This tube is the front left arm of a spraying drone: it carries a rotor that pulls up with 78 N in hover and 132 N at its peak, and the rotor's wires run inside it. From its inner end, a 35.5 mm plug is bonded in over the first 45 mm, with two dowels, 4 mm across and 5 mm long, one in each side at 22 mm, which leave the middle free for the wires, and 5 mm rubber studs at 30 mm; a clamp of 38.1 mm bore grips the tube from 607 to 687 mm, with the motor's axis at 647 mm, a 5 mm locating peg at 610 mm, and a lamp lens with a 35.6 mm spigot in the outer end. The motor's upward direction is turned 5.5 degrees anticlockwise from the upper dowel, seen from the outer end, wires rise into a 22 mm port there, and a valve lead leaves underneath at 507 mm through a grommet for an 8 mm hole; 20,000 a year, outdoors in chemical mist.

Clamp and plug leave a wall of 1.2 mm on a 38.1 mm tube. Past the plug the peak moment is 132 × 0.602 = 79 N m, and the stress 64 MPa. In hover the tube bends 3.4 mm. 7075-T6 yields near 500 MPa, which leaves room for knocks on the truck that I can't calculate. Paint keeps the mist off the outside only: it also drifts into the bore through the hollow plug, and bare 7075 pits. So the tube must be anodised inside and out, after drilling and before it is bonded and painted.

It is sawn to 689 mm, 2 mm past the clamp. All holes are drilled in one jig, because their angles matter: the 20 mm wire hole and the 5 mm peg hole are turned 5.5 degrees from the dowels, and so set the rotor upright. The wire hole is the largest weakening, but it lies on the motor's axis inside the clamp, where lift causes almost no bending. The 8 mm lead hole sees only 132 × 0.14 = 18 N m.

The part in build123d (millimetres):

```python
"""Long arm tube front left."""

import math
from build123d import *

SIDE_X = 835
SIDE_Y = 434
REAR_HUB_Z = 728
FRONT_HUB_Z = 646
REAR_SWEEP, FRONT_SWEEP = 19, 22
REAR_RISE = 2
FRONT_RISE = 1
REAR_ROLL = 2
FRONT_ROLL = 5.5
LONG_ARM = 675
ARM_D, TUBE_WALL = 38.1, 1.2
PIN_X = 30
PIN_Z = -12
COLLAR_Z = 28
DOWEL_Z = 50
DOWEL_D = 4
DETENT_Z = 58
DETENT_D = 5
WIRE_HOLE_D, LEAD_HOLE_X, LEAD_HOLE_D, TUBE_END = 20, -140, 8, 42
PEG_X = -37
PEG_D = 5
PLATE_Z = 90
PLATE_T = 3.2
WASHER_T = 1
BLADE_ROOT_T = 8
BLADE_Z = PLATE_Z + PLATE_T + WASHER_T + BLADE_ROOT_T / 2
REAR_HANGER_X = -100
FRONT_HANGER_X = -22
ROD_TOP = -25
ROD_L = 167
CUT = Mode.SUBTRACT


def tan(angle):
    return math.tan(math.radians(angle))


def polar(radius, angle):
    return radius * math.cos(math.radians(angle)), radius * math.sin(math.radians(angle))


def pegs(points, d, z0, z1, draft=0, on=Plane.XY, mode=Mode.ADD):
    """A pattern of round bosses, d across at z0 and narrowing by the draft toward z1."""
    h, way = abs(z1 - z0), on.z_dir * math.copysign(1, z1 - z0)
    feet = [Plane(on.from_local_coords((x, y, z0)), z_dir=way) for x, y in points]
    return add([Solid.make_cone(d / 2, d / 2 - h * tan(draft), h, f) if draft else Solid.make_cylinder(d / 2, h, f) for f in feet], mode=mode)


def holes(points, d, z0, z1, draft=0, on=Plane.XY):
    """A pattern of holes, d across at z0 and widening by the draft toward z1."""
    return pegs(points, d, z0, z1, -draft, on, CUT)


O = [(0, 0)]


class Arm:
    """The frames of one arm. side: 1 folds it anticlockwise seen from above; spin: 1 for an anticlockwise rotor; blades: their angle from the arm."""

    def __init__(self, name, hub, heading, rise, roll, side, fold, length, spin, blades, hanger_x=None):
        self.name, self.side, self.fold, self.length, self.spin, self.blades, self.hanger_x = name, side, fold, length, spin, blades, hanger_x
        self.right, self.front, self.roll = math.copysign(1, hub[0]), hub[1] > 0, roll
        level, up = polar(1, rise)
        out, left = Vector(*polar(level, heading), up), Vector(polar(1, heading + 90))
        shaft = out.cross(left)
        across, down = polar(1, roll)
        self.pod = Plane(Vector(hub) - shaft * BLADE_Z, x_dir=out, z_dir=shaft)
        self.hinge = Plane(self.pod.origin - out * length, x_dir=left * side * across - shaft * down, z_dir=out)
        self.level = Plane((self.hinge.origin.X, self.hinge.origin.Y, 0), x_dir=(*polar(1, heading), 0), z_dir=(0, 0, 1))
        self.at_pod, self.at_hinge = Location(self.pod), Location(self.hinge)
        self.at_rotor = self.at_pod * Rot(0, 0, blades)
        if hanger_x is not None:
            sideways = Vector(self.right, 0, 0)
            self.bar = Plane(self.pod.from_local_coords((hanger_x, 0, ROD_TOP - ROD_L)), x_dir=sideways - shaft * shaft.dot(sideways), z_dir=shaft)
            self.at_bar = Location(self.bar)
            self.hose_side = self.right * (-1 if self.front else 1)

    def stowed(self, y):
        """Where the folded arm's axis passes y."""
        folded = Plane(self.at_hinge * Pos(PIN_X, 0, PIN_Z) * Rot(0, self.fold, 0) * Pos(-PIN_X, 0, -PIN_Z))
        return folded.origin + folded.z_dir * ((y - folded.origin.Y) / folded.z_dir.Y)


REAR_RIGHT = Arm("rear right", (SIDE_X, -SIDE_Y, REAR_HUB_Z), -REAR_SWEEP, REAR_RISE, REAR_ROLL, 1, 90 + REAR_SWEEP, LONG_ARM, 1, 14, REAR_HANGER_X)
FRONT_RIGHT = Arm("front right", (SIDE_X, SIDE_Y, FRONT_HUB_Z), FRONT_SWEEP, FRONT_RISE, FRONT_ROLL, -1, 90 + FRONT_SWEEP, LONG_ARM, -1, 16, FRONT_HANGER_X)
FRONT_LEFT = Arm("front left", (-SIDE_X, SIDE_Y, FRONT_HUB_Z), 180 - FRONT_SWEEP, FRONT_RISE, FRONT_ROLL, 1, 90 + FRONT_SWEEP, LONG_ARM, -1, 8, FRONT_HANGER_X)
REAR_LEFT = Arm("rear left", (-SIDE_X, -SIDE_Y, REAR_HUB_Z), 180 + REAR_SWEEP, REAR_RISE, REAR_ROLL, -1, 90 + REAR_SWEEP, LONG_ARM, 1, -68, REAR_HANGER_X)
REAR_ARMS = [REAR_RIGHT, REAR_LEFT]
FRONT_ARMS = [FRONT_RIGHT, FRONT_LEFT]
SIDE_ARMS = REAR_ARMS + FRONT_ARMS


def tube(d, length, cross_holes, hole_d):
    """A tube along z with holes right across it, along y."""
    with BuildPart() as piece:
        with BuildSketch():
            Circle(d / 2)
            Circle(d / 2 - TUBE_WALL, mode=CUT)
        extrude(amount=length)
        holes([(0, z) for z in cross_holes], hole_d, -d, d, on=Plane.XZ)
    return piece.part


def arm_ports(arm):
    """Holes through one wall of an arm tube: place along it, way out, diameter. They are turned against the slant of the hinge, so each side arm has its own tube."""
    motor, up = arm.length - COLLAR_Z, Vector(polar(1, 90 + arm.side * arm.roll))
    return [(motor, up, WIRE_HOLE_D), (motor + PEG_X, up, PEG_D)] + [(motor + LEAD_HOLE_X, -up, LEAD_HOLE_D)] * (arm in SIDE_ARMS)


arm = FRONT_LEFT

with BuildPart() as piece:
    add(tube(ARM_D, arm.length + TUBE_END - COLLAR_Z, [DOWEL_Z - COLLAR_Z], DOWEL_D + 0.1))
    holes([(0, DETENT_Z - COLLAR_Z)], DETENT_D + 0.2, -ARM_D, ARM_D, on=Plane.XZ)
    for z, way, d in arm_ports(arm):
        holes(O, d, 0, ARM_D, on=Plane((0, 0, z), z_dir=way))

result = piece.part
```
